The lower eye of a heat press's gas spring must stay within half a millimetre of the middle between two column plates. The plates' inner faces are 64 mm apart. The eye is 10 mm wide and 18 mm across, and a 10 mm pin runs through plates and eye. One piece on each side of the eye fills the space, so 4,000 a year are needed. It carries only small side forces, since the spring's 1,200 N goes through the pin, and it must not clamp the eye, which swings about 6° at every pressing. The place is indoors and out of sight.

A plain sleeve on the pin will do, if it is short enough never to jam and shims take up the play. Two sleeves of 26.7 mm and the 10 mm eye would add up to 63.4 mm in a 64 mm gap. At these nominal sizes, the 0.6 mm left over would keep the eye free to swing and let it wander no more than 0.3 mm either way. But saw cut, plate gauge, weld jig and powder can take up to 0.6 mm on each side, 1.2 mm in all. The sleeves and eye could then be 0.6 mm too long for the gap, and jam or clamp the eye. So the sleeve is 26.3 mm long, which leaves 1.4 mm nominally and 0.2 mm at worst. Without shims, 1.4 mm would let the eye wander 0.7 mm either way, 0.2 mm more than it may. Where more than 0.6 mm is left, equal 10 x 16 mm shim washers go on the pin between sleeve and plate, on both sides, until 0.2 to 0.6 mm remains. The eye then wanders no more than 0.3 mm either way. At nominal sizes, one 0.5 mm washer on each side leaves 0.4 mm.

I choose 16 x 2.5 mm mild steel tube. Its 11 mm bore slides over the 10 mm pin without machining, and its end bears within the eye's 18 mm face. The side load is too small to ask for more wall.

The sleeve is sawn to length, tumbled to take off the burrs that would scrape the eye, and zinc plated. Both sides use the same piece, so it cannot be fitted the wrong way round.

CAD program (FreeCAD, mm):

```python
"""Gas spacer."""

import FreeCAD as App
import Part
from FreeCAD import Vector

PLATE = 5
GAS_SPACER_D = 16
SPACER_WALL = 2.5
END_PLAY = 0.7  # on each side, before shims: saw cut, plate gauge, weld jig and powder take up to 0.6
SPINE = (30, 50)
SPINE_Y = 52
COLUMN_OUT = SPINE_Y - SPINE[0] / 2
COLUMN_IN = COLUMN_OUT - PLATE
GAS_EYE_W = 10
GAS_SPACER = COLUMN_IN - GAS_EYE_W / 2 - END_PLAY

outside = GAS_SPACER_D
bore = GAS_SPACER_D - 2 * SPACER_WALL
length = GAS_SPACER

result = Part.makeCylinder(outside / 2, length).cut(Part.makeCylinder(bore / 2, length))
Part.show(result)
```
